- A finger that slides under the edge of a loose foil stack and carries it while a shoe presses from above.
- It hangs under the lower edge of a 5 mm plate, at the plate's end. Datum: the mid-plane of that plate, and its lower edge, which is level with the stack's underside.
- Three M3 threads in the edge, on the mid-plane, 9 mm apart. The plate ends 12.5 mm beyond the middle one.
- The stack's edge lies 3 mm inward of the datum. Below the stack there is 12 mm of free height, for 25 mm inward from its edge.
- The shoe covers 3 to 18 mm inward and presses with 80 N. Mean pressure on the stack: at most 0.3 MPa.
- It rubs along the foil at every pick; dry room.
- 160 a year.

Pressure sets the area. The finger is 25 mm wide, ending flush with the plate, and its flat reaches 16.4 mm inward. Between its rounded edges that leaves 24 × 13.4 mm under the shoe, so 80 N gives 0.25 MPa.

Beyond the flat, a ramp 3 mm long falls at 30°. Its lowered tip goes under the foil first instead of catching the edge.

Sharp edges could cut the foil that rubs over them, and a hard coat chips there. So the tip's upper edge and upright corners, the crest between ramp and flat, and the upper side edges of both are rounded to 0.5 mm. That costs only 5% of the flat under the shoe.

The finger is 6 mm thick. With 2 mm screw heads it needs 8 of the 12 mm below the stack. Through the three holes the section is 15.4 mm wide and sees only about 9 MPa. The screws work harder: the load sits 10.5 mm inward, while the plate gives them just 2.5 mm of lever outward. Each takes 80 × 13 / 2.5 / 3 = 139 N, still light for M3.

It is milled from 7075 and hard-anodised against rubbing. That coat insulates, so draining static charge through the finger has to be tested.

The model, in OpenSCAD:

```openscad
// End finger. Its origin lies on the underside, 6 mm below the plate's lower edge,
// in the plate's mid-plane and at the middle hole; +Y points inward, +Z up.

$fn = 96;

FINGER_Z = 2;
PLATE_Z = 8;
PLATE_T = 5;
FINGER_T = PLATE_Z - FINGER_Z;
FINGER_L = 22;
FINGER_RAMP = 3;
FINGER_RAMP_ANGLE = 30;
END_FINGER = [25, 3, 9];  // width, number of holes, their pitch
FINGER_HOLE = 3.2;
FINGER_EDGE = 0.5;  // radius of the edges that the foil rubs over

eps = 0.01;

function finger_holes(finger) =
    [for (k = [0 : finger[1] - 1]) (k - (finger[1] - 1) / 2) * finger[2]];

size = END_FINGER;
tip = FINGER_L - PLATE_T / 2;

// centres of the edge radii at the two ends of the ramp, as [y, z]
ramp_low = [
    tip - FINGER_EDGE,
    FINGER_T - FINGER_RAMP * tan(FINGER_RAMP_ANGLE)
        - FINGER_EDGE * tan((90 - FINGER_RAMP_ANGLE) / 2)
];
ramp_high = [
    tip - FINGER_RAMP - FINGER_EDGE * tan(FINGER_RAMP_ANGLE / 2),
    FINGER_T - FINGER_EDGE
];

// All edges are rounded but those of the underside and the outer face.
module body() {
    hull() {
        // square edges of the underside and the outer face
        translate([-size[0] / 2, -PLATE_T / 2, 0])
            cube([size[0], PLATE_T, FINGER_EDGE]);

        for (x = [-1, 1] * (size[0] / 2 - FINGER_EDGE)) {
            // upright edges at the tip
            translate([x, ramp_low[0], 0])
                cylinder(r = FINGER_EDGE, h = ramp_low[1]);
            // long edges of the top
            translate([x, -PLATE_T / 2, ramp_high[1]])
                rotate([-90, 0, 0])
                    cylinder(r = FINGER_EDGE, h = ramp_high[0] + PLATE_T / 2);
            // ramp
            for (p = [ramp_low, ramp_high])
                translate([x, p[0], p[1]])
                    sphere(r = FINGER_EDGE);
        }
    }
}

difference() {
    body();
    for (x = finger_holes(size))
        translate([x, 0, -eps])
            cylinder(d = FINGER_HOLE, h = FINGER_T + 2 * eps);
}
```
